- One of two identical jaws that pinch a plastic sprue, 4 to 10 mm thick and lying parallel to the pivot.
- Datum: pivot axis at mid-height, jaw shut. The jaws meet on a plane 6.25 inboard. Sizes in mm.
- Pivot pin 5.97; side plates 10.3 apart. They and the body's cheeks, 25 high over all, end 8 ahead of the pivot; the fork's root is 23.5 behind it.
- Opens by 13°.
- Roller 8.5 x 4.4 on a 4 x 10 dowel, centred 18 behind and 3.3 outboard. A ramp at 20° to the axis pushes it outward; nothing else may touch the ramp.
- Opening spring, 6 across: with the jaw open, its end sits 9.5 ahead and 2.75 outboard.
- Sprue centre: 28 ahead.
- Loads: 412 N at the roller, 265 N at the sprue, 40 N along the sprue.
- Abrasive glass-filled plastic, condensation, five million cycles.
- Room: 55 ahead of the pivot, 35 high, 20 outboard of the meeting plane.
- 4,000 a year.

Abrasion and condensation call for a hardenable stainless, so the jaw is 420. It is investment cast, because teeth, roller slot and spring pocket then come with the shape; only hub faces and bores are machined, the bores ground after hardening.

The paddle is 30 high and ends 44 ahead of the pivot. It carries 17 x 14 pyramids, 0.7 high. Its face falls away 0.6° toward the heel, so cast jaws meet at the front row and not at the heel.

A 10 mm rib backs the paddle, which thins toward the tip. The section beside the 7 mm spring pocket is weak: 265 x 18.5 N mm gives about 90 MPa, little for this steel.

The tail is slotted 5 wide for the roller and ends in a round eye of the roller's radius, set 0.5 outward of the axle, so only the roller meets the ramp. One axle hole is 4.03, the other 3.995: the dowel slips through the first and presses into the second.

The part in CadQuery (millimetres):

```python
"""Jaw, drawn open: turned by SWING about the pivot from the brief's datum. x points outboard, the paddle to -y."""

import math
import cadquery as cq

EDGE_BREAK = 0.3
PIN_X = 6.25
PIVOT_D = 6  # H7
SWING = 13
JAW_THICK = 10
HUB_R = 6
PADDLE_HEIGHT = 30
PADDLE_TIP = 44  # these three lie ahead of the pivot
PADDLE_THROAT = 13
PADDLE_HEEL = 10.3
TIP_THICK = 1.3
TIP_LAND = 1.2  # plain, ahead of the teeth
HEEL_THICK = 4.6
HEEL_BEVEL = 1.2
TOOTH_HEIGHT = 0.7
TOOTH_PITCH = 1.75
TOOTH_ROWS = 17
TOOTH_COLUMNS = 14
TOOTH_GAP = 0.2
TOOTH_FLANK = 42
TOE_IN = 0.6  # degrees; the toothed face falls away toward the heel, so that cast paddles meet at their tips
CAST_FILLET = 0.5  # inside corners
CAST_EDGE = 0.3
TAIL_KNEE = 4  # where the back turns in toward the eye
TAIL_KNEE_R = 15
TAIL_NECK = 3.3  # half the tail's width at the eye
TAIL_SLOT = 5
TAIL_SLOT_Y = 6
EYE_R = 4.25
EYE_OFFSET = 0.5  # outward from the axle, so that only the roller meets the ramp
HUB_LEAD_IN = 0.5  # on the inner edges, which go first between the wear plates
ROLLER_OUT = 3.3
ROLLER_BACK = 18
SEAT_Y = -9.5  # the jaw spring's pocket
SEAT_D = 7
SEAT_FLOOR_X = 2.75
AXLE_D = 4
AXLE_HOLE_D = AXLE_D - 0.005  # M6, ground
AXLE_SLIP_D = AXLE_D + 0.03


def opened(x, y):
    """Where a point of the shut jaw lies when the jaw is open."""
    c, s = math.cos(math.radians(SWING)), math.sin(math.radians(SWING))
    return x * c - y * s, x * s + y * c


def on_face(ahead):
    """The point of the open jaw's toothed face that lies so far ahead of the pivot when the jaw is shut."""
    return opened(FACE_X + (FRONT_ROW - ahead) * math.tan(math.radians(TOE_IN)), -ahead)


FRONT_ROW = PADDLE_TIP - TIP_LAND - TOOTH_PITCH / 2
FACE_X = TOOTH_HEIGHT - PIN_X  # at the front row, whose teeth meet on the gripper's middle plane
AXLE = opened(ROLLER_OUT, ROLLER_BACK)
EYE = (AXLE[0] + EYE_OFFSET, AXLE[1])
TIP_FACE = on_face(PADDLE_TIP)
TIP_BACK = opened(FACE_X + TIP_THICK, -PADDLE_TIP)
THROAT = on_face(PADDLE_THROAT)
HEEL = opened(FACE_X + HEEL_THICK - HEEL_BEVEL, -PADDLE_HEEL)
HEEL_BACK = opened(FACE_X + HEEL_THICK, -PADDLE_HEEL - HEEL_BEVEL / 2)


def jaw_arm():
    """Rib, hub and tail of the jaw, without the eye."""

    def is_rim(edge):
        return TIP_BACK[1] + TIP_LAND < edge.Center().y < EYE[1] - EYE_R

    outline = [TIP_FACE, TIP_BACK, (HUB_R, SEAT_Y), (HUB_R, TAIL_KNEE), (EYE[0] + TAIL_NECK, EYE[1]),
               (EYE[0] - TAIL_NECK, EYE[1]), on_face(-TAIL_KNEE / 2)]
    arm = cq.Workplane("XY", origin=(0, 0, -JAW_THICK / 2)).polyline(outline).close().extrude(JAW_THICK)
    arm = arm.edges(cq.selectors.NearestToPointSelector((HUB_R, TAIL_KNEE, 0))).fillet(TAIL_KNEE_R)
    arm = arm.edges("|Z").edges("<X").fillet(HUB_R)
    arm = (
        arm.faces("|Z").edges()
        .filter(lambda edge: is_rim(edge) and edge.Center().x < 0)
        .chamfer(HUB_LEAD_IN)
    )
    return (
        arm.faces("|Z").edges()
        .filter(lambda edge: is_rim(edge) and edge.Center().x > EYE[0] + TAIL_NECK)
        .fillet(CAST_EDGE)
    )


arm = jaw_arm()
back = cq.Vector(*TIP_BACK) - cq.Vector(*HEEL_BACK)
along_face = cq.Vector(*THROAT) - cq.Vector(*TIP_FACE)
teeth_middle = on_face(PADDLE_TIP - TIP_LAND - TOOTH_ROWS * TOOTH_PITCH / 2)
column_pitch = PADDLE_HEIGHT / TOOTH_COLUMNS
teeth = (
    cq.Workplane(cq.Plane(cq.Vector(*teeth_middle), along_face, cq.Vector(0, 0, 1).cross(along_face)))
    .rarray(TOOTH_PITCH, column_pitch, TOOTH_ROWS, TOOTH_COLUMNS)
    .rect(TOOTH_PITCH - TOOTH_GAP, column_pitch - TOOTH_GAP)
    .extrude(TOOTH_HEIGHT, taper=TOOTH_FLANK)
)
seat = (
    cq.Workplane("YZ", origin=(SEAT_FLOOR_X, SEAT_Y, 0))
    .circle(SEAT_D / 2)
    .extrude(-2 * HUB_R)
    .faces(">X").edges().fillet(CAST_FILLET)
)

# blends between paddle and rib
rib_side = JAW_THICK / 2
blend_side = rib_side + CAST_FILLET
arc_middle = CAST_FILLET * math.sqrt(0.5)
blends = (
    cq.Workplane(cq.Plane(cq.Vector(*HEEL_BACK), cq.Vector(0, 0, 1), back))
    .moveTo(-blend_side, 0)
    .lineTo(blend_side, 0)
    .threePointArc((blend_side - arc_middle, arc_middle - CAST_FILLET), (rib_side, -CAST_FILLET))
    .lineTo(-rib_side, -CAST_FILLET)
    .threePointArc((arc_middle - blend_side, arc_middle - CAST_FILLET), (-blend_side, 0))
    .close()
    .extrude(back.Length)
)
rib_outline = (
    arm.faces(">Z").wires().toPending()
    .extrude(2 * PADDLE_HEIGHT, combine=False)
    .translate((0, 0, -PADDLE_HEIGHT))
)
eye = cq.Workplane("XY", origin=(EYE[0], EYE[1], 0)).cylinder(JAW_THICK, EYE_R)
paddle = (
    cq.Workplane("XY", origin=(0, 0, -PADDLE_HEIGHT / 2))
    .polyline([TIP_FACE, TIP_BACK, HEEL_BACK, HEEL, THROAT]).close()
    .extrude(PADDLE_HEIGHT)
    .faces("|Z").edges().sort(lambda edge: edge.Length())[-2:]
    .fillet(CAST_EDGE)
)
jaw = blends.intersect(rib_outline).union(arm).union(eye).union(paddle)

# the roller's slot
slot = (
    cq.Workplane("YZ", origin=(0, TAIL_SLOT_Y, 0))
    .box(2 * ROLLER_BACK, TAIL_SLOT, 4 * HUB_R, centered=(False, True, True))
    .edges("|X").fillet(CAST_FILLET)
)
jaw = jaw.cut(slot).cut(seat)

for face, z, axle, axle_hole_d in (
    ("XY", JAW_THICK / 2, AXLE, AXLE_SLIP_D),
    ("YX", -JAW_THICK / 2, AXLE[::-1], AXLE_HOLE_D),
):
    jaw = (
        jaw.copyWorkplane(cq.Workplane(face, origin=(0, 0, z)))
        .pushPoints([(0, 0)])
        .cskHole(PIVOT_D, PIVOT_D + 2 * EDGE_BREAK, 90, depth=JAW_THICK / 2)
        .pushPoints([axle])
        .cskHole(axle_hole_d, axle_hole_d + 2 * EDGE_BREAK, 90, depth=JAW_THICK / 2)
    )

result = jaw.union(teeth)
```
